This is the gripping leaf of a moving jaw, seven to a tool, that closes on soft tube of 4.76 to 15.88 mm.

Datum: x towards the fixed jaw, y across, drawn with the jaws set for 14 mm tube. The leaf moves 14.2 mm forward and 10.5 mm back.

- The facing 90 degree notch has its root at x = 10.
- Smooth faces do not hold tube of 3/8 inch and over. A 19.7 mm flare must pass when open.
- The leaf runs in a 1.5 mm gap, around a fixed tongue 20.8 mm wide. It must stop on shoulders at x = 20.5.
- Fixed horns above and below, at y = ±10.7 to ±12.4, end at x = -7. The leaf must always overlap them.
- A thrust piece pushes at x = -30.5 and also pulls back. It has ears 20.6 mm wide and 3 mm deep, and a 15 mm body.
- A 4 mm pin passes at (-26.5, 0), with 3 mm spring pins at (-25, ±7).
- The cover plates are 30 mm wide.
- Seven leaves share 4 kN; 70,000 a year.

For 14 mm tube the two notch roots stand 14 x 1.414 = about 20 mm apart, so this one is at x = -10.

Two arms reach forward on either side of the fixed tongue, with inner faces 21.4 mm apart. That gives 0.3 mm of play a side and lets the flare through. The arms end at x = 6.3 and meet the shoulders after 14.2 mm. Fully open, they still overlap the horns by 2.8 mm.

At the other end a T-slot takes the thrust piece. Its floor receives the push and its lips the pull, with 0.3 mm of play.

The strip is hardened spring steel, 1.1 mm thick, which leaves 0.4 mm in the gap. It is blanked hard so that it stays flat. Each flank is then ground to a 90 degree tooth from 3.5 to 10 mm from the root, while the root stays smooth for small tube. Grinding follows tumbling, and the leaf is blackened.

The model, in OpenSCAD:

```openscad
// Sliding jaw leaf.

$fn = 96;

EPS = 0.01;
HOLE_PLAY = 0.1;
JAW_T = 1.1;
LEAF_W = 29.6;
LEAF_FRONT = -38;
APEX = 10;  // each 90 degree notch from the axis, as set for 14 mm tube
// from the apex, each flank is bevelled on both faces to a tooth that bites tube of 5/16 inch and over
TOOTH_FROM = 3.5;
TOOTH_TO = 10;
TOOTH_BEVEL = 45;
CREST_DROP = 0.2;  // the tooth's crest lies so far under the leaf's top face, in the clean-cut band of the blanked edge
JAW_CLOSE = 14.2;
THROAT = 10.7;
SHOULDER_X = 20.5;
GUIDE_X = -26.5;
GUIDE_D = 4;
STACK_PIN_X = -25;
STACK_PIN_Y = 7;
STACK_PIN_D = 3;
// floor and play of the T-slot that takes the thrust piece
SEAT_X = -30.5;
THRUST_PLAY = 0.3;
THRUST_T = 3;
THRUST_W = 15;
EAR_W = 20.6;
CREST_Z = JAW_T - CREST_DROP;
SIDE = LEAF_W / 2;
TIP_X = SEAT_X - THRUST_T;
LIP_X = TIP_X - THRUST_PLAY;
MOUTH_Y = THRUST_W / 2 + THRUST_PLAY;
GROOVE_Y = EAR_W / 2 + THRUST_PLAY;

// An outline of corners [x, y, radius], from its half on +y.
function both_sides(half) = concat(
    half,
    [for (i = [len(half) - 1 : -1 : 0]) if (half[i].y != 0) [half[i].x, -half[i].y, half[i].z]]
);

T_SLOT = [
    [LEAF_FRONT, SIDE, 2.5],
    [LEAF_FRONT, MOUTH_Y, 0.7],
    [LIP_X, MOUTH_Y, 0.7],
    [LIP_X, GROOVE_Y, 0.7],
    [SEAT_X, GROOVE_Y, 0.7]
];
SLIDING_JAW = both_sides(concat(
    [
        [-APEX, 0, 1.5],
        [THROAT - APEX, THROAT, 2],
        [SHOULDER_X - JAW_CLOSE, THROAT, 1],
        [SHOULDER_X - JAW_CLOSE, SIDE, 1]
    ],
    T_SLOT
));
STACK_PINS = [for (side = [-1, 1]) [STACK_PIN_X, side * STACK_PIN_Y, STACK_PIN_D]];
SLIDING_HOLES = concat([[GUIDE_X, 0, GUIDE_D + HOLE_PLAY]], STACK_PINS);

function heading(from, to) = let (d = [to.x - from.x, to.y - from.y]) d / norm(d);

// Points of the arc that rounds one corner, tangent to both of its edges.
function corner_arc(before, corner, after) =
    let (
        d_in = heading(before, corner),
        d_out = heading(corner, after),
        r = corner.z,
        turn = atan2(cross(d_in, d_out), d_in * d_out),
        hand = sign(turn),
        start = [corner.x, corner.y] - d_in * r * tan(abs(turn) / 2),
        centre = start + hand * r * [-d_in.y, d_in.x],
        from = atan2(d_in.y, d_in.x) - hand * 90,
        steps = ceil($fn * abs(turn) / 360)
    )
    [for (i = [0 : steps]) let (a = from + turn * i / steps) centre + r * [cos(a), sin(a)]];

function rounded(corners) =
    let (n = len(corners))
    [for (i = [0 : n - 1])
        each corner_arc(corners[(i + n - 1) % n], corners[i], corners[(i + 1) % n])];

module blanked(corners, holes, thickness) {
    linear_extrude(thickness)
        difference() {
            polygon(rounded(corners));
            for (hole = holes)
                translate([hole.x, hole.y]) circle(d = hole.z);
        }
}

// Cutter for both bevels of the flank on +y, meeting at the crest.
module tooth_bevel() {
    top = CREST_DROP + EPS;
    bottom = CREST_Z + EPS;
    translate([-APEX, 0, CREST_Z])
        rotate([0, 0, 45])
            translate([TOOTH_FROM, 0, 0])
                rotate([90, 0, 90])
                    linear_extrude(TOOTH_TO - TOOTH_FROM)
                        polygon([
                            [0, 0],
                            [top / tan(TOOTH_BEVEL), top],
                            [-EPS, top],
                            [-EPS, -bottom],
                            [bottom / tan(TOOTH_BEVEL), -bottom]
                        ]);
}

difference() {
    blanked(SLIDING_JAW, SLIDING_HOLES, JAW_T);
    tooth_bevel();
    mirror([0, 1, 0]) tooth_bevel();
}
```
